The incoming neutral cable of a 200 A panel is clamped in this lug, which stands on the neutral bar. A screw beside it can bond neutral to the steel box.
- Datum: the fixing hole's centre on the bar's front face; y along the bar, z out.
- Bar: tinned aluminium, 9 mm wide, one M6 tapped hole at the datum. Screw head 10.5 mm across and 3.3 high, on a washer 10 x 1 mm.
- Bonding screw: M6 at x = 16.5, washer 11 mm across. Driven home, it must clamp the lug against a post that ends at z = 0.
- Cable: along y, up to 250 kcmil (14.6 mm bare), held by an M14 x 1.5 set screw from the front.
- Room along the bar: y = -15 to 13.
- The lug must not turn when the cable is bent.
- 6,000 a year, for 200 A continuous.

Block, ear and ribs all run in one direction, so a single extruded section gives the whole outline. Pieces 25 mm long are sawn off, drilled, tapped and tin plated, and no casting tool is needed.

The fixing screw sits under the cable, which keeps the lug short. Its seat is 2.7 mm above the bar; with 1 mm of washer and 3.3 mm of head the stack ends at 7.0 mm, exactly at the floor of the cable bore. The bore is 15 mm for a 14.6 mm cable, and the 20 mm block leaves 2.5 mm beside it.

Above the bore 5.5 mm of metal remain for the set screw, or 3.7 turns at 1.5 mm pitch. The hole for it runs on to 2.5 mm below the bore's axis, so that thinner cables are reached as well.

One screw alone would let the lug swing. Two ribs 3.8 mm deep stand astride the bar with 0.2 mm of play at each side. The ear, 3 mm thick, takes the bonding screw through a 6.6 mm hole.

The model, in CadQuery:

```python
"""Neutral lug."""

import cadquery as cq

STRAP_HOLE = 6.4
NEUTRAL_X = 100.5
NEUTRAL_W = 9
LUG_EAR_T, LUG_EAR_END, LUG_FLOOR, LUG_SEAT_D, LUG_SEAT_H, LUG_RIB_W, LUG_RIB_H = 3, 7.5, 7, 11, 2.7, 2.5, 3.8
BOND_X = 117
NEUTRAL_LUG_H = 27.5
LUG_EAR_HOLE = 6.6
LUG_THREAD_PAST = 2.5
NEUTRAL_SET_SCREW = (14, 1.5, 16)
NEUTRAL_LUG = (20, 25, NEUTRAL_LUG_H, 15, NEUTRAL_SET_SCREW[0])


def peg(x, d, z0, z1):
    return cq.Workplane("XY", origin=(x, 0, z0)).circle(d / 2).extrude(z1 - z0)


def lug_block(width, length, height):
    """A block with an ear toward +x for the bonding screw. Two ribs astride the neutral bar keep it from turning"""
    tip, key = BOND_X - NEUTRAL_X + LUG_EAR_END, NEUTRAL_W / 2 + 0.2
    rib = key + LUG_RIB_W
    return (
        cq.Workplane("XZ")
        .polyline([
            (-width / 2, 0),
            (-rib, 0), (-rib, -LUG_RIB_H), (-key, -LUG_RIB_H), (-key, 0),
            (key, 0), (key, -LUG_RIB_H), (rib, -LUG_RIB_H), (rib, 0),
            (tip, 0), (tip, LUG_EAR_T), (width / 2, LUG_EAR_T),
            (width / 2, height), (-width / 2, height),
        ])
        .close()
        .extrude(length / 2, both=True)
        .faces(">Z").edges("|Y").fillet(1)
        .faces("<Z").edges("|Y").fillet(0.4)
        .faces("<X").edges("<Z").fillet(0.4)
        .faces(">X").edges("<Z").fillet(0.4)
        .faces(">X").edges(">Z").fillet(0.5)
        .edges("|Y").edges(cq.NearestToPointSelector((width / 2, 0, LUG_EAR_T))).fillet(0.5)
        .edges("|Y").edges(cq.NearestToPointSelector((rib, 0, 0))).fillet(0.3)
        .edges("|Y").edges(cq.NearestToPointSelector((-rib, 0, 0))).fillet(0.3)
    )


def eared_lug(width, length, height, bore, screw):
    bore_z = LUG_FLOOR + bore / 2
    cable = cq.Workplane("XZ", origin=(0, 0, bore_z)).circle(bore / 2).extrude(length / 2, both=True)
    return (
        lug_block(width, length, height)
        .cut(cable)
        .cut(peg(0, screw, height, bore_z - LUG_THREAD_PAST))
        .cut(peg(BOND_X - NEUTRAL_X, LUG_EAR_HOLE, 0, LUG_EAR_T))
        .cut(peg(0, LUG_SEAT_D, height, LUG_SEAT_H))  # the fixing screw lies under the cable
        .cut(peg(0, STRAP_HOLE, 0, LUG_SEAT_H))
    )


result = eared_lug(*NEUTRAL_LUG)
```
